Four corners of a pool robot's flooded hull each need a block of buoyancy, so that the robot weighs next to nothing on a wall. Each block must displace at least 200 cm³ and never soak up water. The datum is the hull's floor, midway between two upright pegs that stand 28 mm apart along the hull. The pegs are 30 mm high, 5.8 mm thick at the floor and 5.2 mm at the top. Along the hull there is free room for 27 mm one way and 28 mm the other. Across it there is 16.5 mm toward the filter and 17 mm toward the flank, and 150 mm upward. The block has to stay put in any attitude, and goes in from above without tools. 48,000 a year, in chlorinated water.

The room is narrow and tall, so the block is too: 53 x 32 mm at its foot and 145 mm high. With 0.6° of draft and 5 mm corners it displaces about 223 cm³, or 2.2 N of lift.

Closed-cell foam keeps that lift even when it is scratched, whereas a hollow plastic float would fill through one crack. The foam is raised in a shut mould, where two pins form the holes, so nothing is cut afterwards.

The holes are the only fastening. They taper from 5.1 mm to about 4.5 mm and are 32 mm deep, a little more than the pegs' height, so the block can sit down on the floor. The pegs are 0.6 to 0.7 mm thicker than the holes all the way up, and the squeezed foam holds them against 2.2 N.

The part in CadQuery (millimetres):

```python
"""Side float."""

import cadquery as cq

SIDE_FLOAT = (53, 32, 145)
SIDE_PEGS = (-14, 14)

size = SIDE_FLOAT
pegs = SIDE_PEGS
bore = 5
depth = 32

x, y, z = size
block = (
    cq.Workplane("XY")
    .placeSketch(cq.Sketch().rect(x, y).vertices().fillet(5))
    .extrude(z, taper=0.6)
)

# Drafted holes for the pegs, 0.12 wider than the bore at the mouth
pilots = (
    cq.Workplane("XY")
    .pushPoints([(u, 0) for u in pegs])
    .circle((bore + 0.12) / 2)
    .extrude(depth, taper=0.52)
)

result = block.cut(pilots)
```
